Five of these baths are needed a year, each holding at most 1 litre of medium at 37 °C round a turning cage. From the underside's middle, the cage's axis runs along x at a height of 44.5 mm; its discs are 66 mm across out to x = ±44.5, the rod nuts and collars outside them turn within 58 mm across out to ±53, its hubs are 26 mm out to ±69, and the liquid stands at 54 mm. At each end wall, whose outer face is at x = ±130, a 23.8 mm shaft, 24.5 mm over its wear sleeve, passes a 24 x 40 x 7 lip seal and a drain ring of 53.96 x 12.9 mm, and a bearing unit is held by M8 screws at y = ±49.5. Below are M8 screws at (±118, ±56) and 6 mm dowels, 7.3 mm proud, at (0, ±104). The loose cage must rest just below its running place, hands must reach it, and the bath needs a 5/16-24 UNF level port and a G1/4 drain.

One polypropylene slab, milled from all six sides, has no joints below the liquid and stays light. At 260 x 258 x 75 mm it weighs about 3.3 kg.

The pocket is stepped to save medium. A shelf of 166 x 158 mm gives room for hands, a trough 82 mm wide follows the axis, and only a well of 110 x 82 mm goes down to 6.5 mm above the underside, 5 mm below the discs. That makes 0.73 L.

The end walls are 47 mm thick, enough for the 54 mm ring seat, the 40 mm seal seat behind it and threaded inserts. Both seats are bored in line. A 5.8 mm weep hole leads from the ring's seat down to a channel in the underside.

Two saddles, hollowed to a radius of 13.5 mm, hold the loose hubs 0.5 mm low. The drain's bore starts just under the well's floor.

The part in CadQuery (millimetres):

```python
"""Bath block. It is screwed to a base plate. Beyond each end wall a pillow block, on a riser and shims, also carries the shaft; a belt turns one of the shafts."""

import cadquery as cq

PILLOW_H = 36.5
FLANGE_BOLTS = 99
RISER_T = 7.5
SHIM_T = 0.5  # the pack under a pillow block is made up to suit, from 0 to 1 in steps of 0.05
AXIS_H = RISER_T + SHIM_T + PILLOW_H  # the cage's axis over the base plate
BLOCK_L, BLOCK_W, BLOCK_H, BLOCK_CORNER, BLOCK_EDGE = 260, 258, 75, 5, 0.5
POCKET_L, POCKET_W, POCKET_CORNER, SHELF_DEEP = 166, 158, 7, 34
TROUGH_W, TROUGH_DEEP = 82, 50
WELL_L, WELL_DEEP = 110, 68.5  # the discs clear its floor by 5
SADDLE_L, SADDLE_W, SADDLE_DEEP, SADDLE_GAP = 10, 16, 42, 0.5  # under the hubs: they carry the loose cage within reach of the shafts' lead-ins
WALL_BORE = 30  # 3 clear round the shaft, so that it rinses and drains
PILOT_D, PILOT_DEEP = 54, 13  # seat of the lantern ring, bored in line with the seal's
SEAL_D = 40
SEAL_DEEP = PILOT_DEEP + 7.3
WEEP_D, WEEP_AT, WEEP_CHANNEL = 5.8, 8, (12.7, 2)  # what passes a seal runs out on the base, under the flange unit
WEEP_X, WEEP_DEEP = BLOCK_L / 2 - WEEP_AT, AXIS_H - PILOT_D / 2 + 2
INSERT_D = 12
INSERT_PITCH = 1.5
INSERT_TAP = 18
INSERT_DRILL = 22
BLOCK_SCREWS = [(x, y) for x in (-118, 118) for y in (-56, 56)]  # beside the pillow blocks' bolts, so that the belt's pull doesn't peel the base off the block
DOWELS = [(0, -104), (0, 104)]
DOWEL_SLIP = 6.03
DOWEL_DEEP, DOWEL_PILOT = 10, 5.8
PORT_X, PORT_H = 10, 54
PORT_D = 7.94
PORT_DRILL = 6.9
PORT_TAP = 19
PORT_RECESS = 10.6
PORT_SUNK = 0.8
PIPE_D = 13.16
PIPE_DRILL = 11.8
PIPE_TAP = 16
PIPE_RECESS = 17
DRAIN_X, DRAIN_H, DRAIN_DEEP = 20, 12, (BLOCK_W - TROUGH_W) / 2 + 3  # through the rear wall, its lowest edge just under the well's floor
HUB_D = 26
RING_DEEP = 1.2
UP = (True, True, False)

block = cq.Workplane("XY").box(BLOCK_L, BLOCK_W, BLOCK_H, centered=UP).edges("|Z").fillet(BLOCK_CORNER)
for length, width, deep in ((POCKET_L, POCKET_W, SHELF_DEEP), (POCKET_L, TROUGH_W, TROUGH_DEEP), (WELL_L, TROUGH_W, WELL_DEEP)):
    block = block.cut(
        cq.Workplane("XY", origin=(0, 0, BLOCK_H - deep))
        .box(length, width, deep, centered=UP)
        .edges("|Z")
        .fillet(POCKET_CORNER)
    )
block = block.faces(">Z").edges().chamfer(BLOCK_EDGE)

saddles = (
    cq.Workplane("XY", origin=(0, 0, BLOCK_H - TROUGH_DEEP))
    .rarray(WELL_L + SADDLE_L, 1, 2, 1)
    .box(SADDLE_L, SADDLE_W, TROUGH_DEEP - SADDLE_DEEP, centered=UP)
)
hubs = (
    cq.Workplane("YZ", origin=(0, 0, AXIS_H))
    .circle(HUB_D / 2 + SADDLE_GAP)
    .extrude(WELL_L / 2 + SADDLE_L + 1, both=True)
)
block = block.union(saddles).cut(hubs)

# bore of an end wall: x runs into the wall
wall_end = (BLOCK_L - POCKET_L) / 2 + 1
bore = (
    cq.Workplane("XY", origin=(-BLOCK_L / 2, 0, AXIS_H))
    .polyline([
        (0, 0),
        (0, PILOT_D / 2 + BLOCK_EDGE),
        (BLOCK_EDGE, PILOT_D / 2),
        (PILOT_DEEP, PILOT_D / 2),
        (PILOT_DEEP, SEAL_D / 2 + BLOCK_EDGE),
        (PILOT_DEEP + BLOCK_EDGE, SEAL_D / 2),
        (SEAL_DEEP, SEAL_D / 2),
        (SEAL_DEEP, WALL_BORE / 2),
        (wall_end, WALL_BORE / 2),
        (wall_end, 0),
    ])
    .close()
    .revolve(360, (0, 0, 0), (1, 0, 0))
)
block = block.cut(bore).cut(bore.mirror("YZ"))

# underside: weeps, inserts and dowels
block = (
    block.faces("<Z")
    .workplane(origin=(0, 0, 0))
    .rarray(2 * WEEP_X, 1, 2, 1)
    .hole(WEEP_D, WEEP_DEEP)
    .rarray(BLOCK_L, 1, 2, 1)
    .slot2D(2 * WEEP_AT + WEEP_CHANNEL[0], WEEP_CHANNEL[0])
    .cutBlind(-WEEP_CHANNEL[1])
    .pushPoints(BLOCK_SCREWS)
    .cboreHole(INSERT_D - INSERT_PITCH, INSERT_D, INSERT_TAP, INSERT_DRILL)
    .pushPoints(DOWELS)
    .cskHole(DOWEL_SLIP, DOWEL_SLIP + 2 * BLOCK_EDGE, 90, DOWEL_DEEP)
    .pushPoints(DOWELS)
    .hole(DOWEL_PILOT, DOWEL_DEEP + 1)
)

# inserts for the flange units
for end in ("<X", ">X"):
    block = (
        block.faces(end)
        .workplane(origin=(0, 0, AXIS_H))
        .rarray(FLANGE_BOLTS, 1, 2, 1)
        .cboreHole(INSERT_D - INSERT_PITCH, INSERT_D, INSERT_TAP, INSERT_DRILL)
    )

# port in the front wall
block = (
    block.faces("<Y")
    .workplane(origin=(PORT_X, 0, PORT_H))
    .pushPoints([(0, 0)])
    .cboreHole(PORT_DRILL, PORT_D, PORT_TAP, (BLOCK_W - POCKET_W) / 2 + 1)
    .pushPoints([(0, 0)])
    .hole(PORT_RECESS, PORT_SUNK)
)

# drain in the rear wall
block = (
    block.faces(">Y")
    .workplane(origin=(DRAIN_X, 0, DRAIN_H))
    .pushPoints([(0, 0)])
    .cboreHole(PIPE_DRILL, PIPE_D, PIPE_TAP, DRAIN_DEEP)
    .pushPoints([(0, 0)])
    .hole(PIPE_RECESS, RING_DEEP)
)

result = block
```
